The water vessel of a stovetop espresso maker must hold at least 380 ml below 62 mm, all heights being from the hob, and take 6 bar. A 94 mm disc, 2 mm thick, is brazed over its whole face under its flat bottom; an 11 mm round valve boss enters 42 mm from the axis at 66 mm height, its axis rising 11.5 degrees outward, 125 degrees anticlockwise from the tightened collector's handle as seen from above; a funnel 62 mm across hangs in the mouth by a 65 mm rim, 0.4 mm thick, with its underside at 96.55 mm; and a collector, 80 mm across with its lower edge at 77 mm, screws on with a right-hand round thread of 3 mm pitch, 73.5 mm across its roots and 71.5 mm across its crests, from 81 to 92 mm, with a root at 84.2 mm under its handle when tight, until a soft ring, 57 x 73 mm with its underside at 96.5 mm, seals on the mouth. The foot may be 120 mm wide, the collector pulls up with 1,090 N at 3 bar, and the shop, which makes 50,000 a year, has no dies for closing in a neck.

The vessel needs a wide foot and a narrow neck, and a press without necking dies cannot make that in one piece. I spin it from 1.0 mm stainless steel 304 over a split mandrel, which leaves no seam.

The cone runs from 107 mm across the rounded foot to 80 mm at the shoulder and holds about 420 ml below 62 mm. Hoop stress at 6 bar is only 0.6 x 54 / 1 = 32 MPa. The foot's rounding bends far more, an estimated 210 MPa, which is about yield and must be proof tested.

Three turns of round thread are rolled outward to 73 mm, 0.25 mm a side inside the socket's roots. The lip is rolled in to a round crest at 97 mm, which presses 0.5 mm into the ring. Inside it, a step 65.4 mm across and 0.45 mm deep centres the funnel's rim and sinks it just under the crest.

The 11.1 mm boss hole is drilled after forming, so that it stays round.

CAD program (FreeCAD, mm):

```python
"""Boiler wall; the tightened collector's handle stands toward +X."""

from math import atan, cos, degrees, pi, radians, sin, tan
import FreeCAD as App
import Part
from FreeCAD import Vector

SEAM = 0.05  # play a side where one piece is set in another before it is welded or rolled in
FOOT_R, FOOT_CORNER = 55, 6  # where the cone would meet the bottom, and its rounding
BASE_T = 2
BOILER_T = 1.0
SHOULDER_R, SHOULDER_Z = 40, 76
NECK_R, LIP_Z, MOUTH_R = 35.5, 97, 31.5
LIP_ROUND, LIP_STEP = 1.6, 0.45  # the round crest seals; the step inside it sinks and centres the funnel's rim
PITCH = 3
THREAD_DEPTH = 1.0
THREAD_Z = 81
NECK_TURNS = 3
FUNNEL_RIM_R = 32.5
VALVE_Z = 66
VALVE_AROUND = 125
BOSS_R = 5.5
FUNNEL_Z = LIP_Z - LIP_STEP
TAPER = (FOOT_R - SHOULDER_R) / (SHOULDER_Z - BASE_T)
PORT = App.Placement(Vector(0, 0, 0), App.Rotation(Vector(0, 0, 1), VALVE_AROUND)) * App.Placement(
    Vector(FOOT_R - TAPER * (VALVE_Z - BASE_T), 0, VALVE_Z),
    App.Rotation(Vector(0, 1, 0), 90 - degrees(atan(TAPER))),
)
BOILER = [(0, BASE_T), (FOOT_R, BASE_T, FOOT_CORNER), (SHOULDER_R, SHOULDER_Z, 2.5), (NECK_R, SHOULDER_Z, 2), (NECK_R, LIP_Z, LIP_ROUND),
          (FUNNEL_RIM_R + 0.8, LIP_Z, LIP_ROUND), (FUNNEL_RIM_R + 0.2, FUNNEL_Z, 0.5), (MOUTH_R, FUNNEL_Z)]


def sheet(path, t):
    """Section of bent sheet: one face runs along the path, the other t to its left."""
    points = [Vector(p[0], 0, p[1]) for p in path]
    ways = [(b - a).normalize() for a, b in zip(points, points[1:])]
    left = [Vector(-way.z, 0, way.x) * t for way in ways]
    bends = []
    for i, (_, _, radius) in enumerate(path[1:-1], 1):
        half = ways[i - 1].getAngle(ways[i]) / 2
        setback = radius * tan(half)
        middle = points[i] + (ways[i] - ways[i - 1]).normalize() * (radius / cos(half) - radius)
        bends.append((points[i] - ways[i - 1] * setback, middle, points[i] + ways[i] * setback))
    far_bends = [
        (end + left[i + 1], middle + (left[i] + left[i + 1]).normalize() * t, start + left[i])
        for i, (start, middle, end) in enumerate(bends)
    ]

    # corners are single points, bends are arcs through three
    stops = bends + [(points[-1],), (points[-1] + left[-1],)]
    stops += far_bends[::-1] + [(points[0] + left[0],), (points[0],)]
    edges = []
    here = points[0]
    for stop in stops:
        edges.append(Part.LineSegment(here, stop[0]).toShape())
        if len(stop) == 3:
            edges.append(Part.Arc(*stop).toShape())
        here = stop[-1]
    return Part.Face(Part.Wire(edges))


def shell(path, t):
    """Round sheet piece with that section."""
    return sheet(path, t).revolve(Vector(0, 0, 0), Vector(0, 0, 1), 360)


def roll_thread(wall, r, t, z, turns, way):
    """The wall between r and r + t with a round thread from z up, rolled outward (way 1) or inward (-1)."""
    top = z + turns * PITCH
    plain = wall.cut(Part.makeCylinder(r + 2 * t, turns * PITCH, Vector(0, 0, z)))
    faces = [
        f for f in plain.Faces
        if not (isinstance(f.Surface, Part.Plane) and z - 0.1 < f.CenterOfMass.z < top + 0.1)
    ]
    for radius in (r, r + t):
        rings = []
        for turn in (step / 8 for step in range(round(8 * turns) + 1)):
            wave = THREAD_DEPTH / 2 * sin(pi * min(turn, turns - turn, 0.5)) ** 2  # runs out over half a turn
            angle = radians(360 * turn)
            centre = Vector(wave * cos(angle), wave * sin(angle), z + turn * PITCH)
            rings.append(Part.Wire(Part.makeCircle(radius + way * wave, centre, Vector(0, 0, 1))))
        faces += Part.makeLoft(rings, False, False, False, 8).Faces
    skin = Part.makeCompound(faces)
    skin.sewShape()
    return Part.Solid(skin.Shells[0])


wall = shell(BOILER, BOILER_T).cut(
    Part.makeCylinder(
        BOSS_R + SEAM,
        4 * BOILER_T,
        PORT.multVec(Vector(0, 0, -2 * BOILER_T)),
        PORT.Rotation.multVec(Vector(0, 0, 1)),
    )
)

result = roll_thread(wall, NECK_R - BOILER_T, BOILER_T, THREAD_Z, NECK_TURNS, 1)
Part.show(result)
```
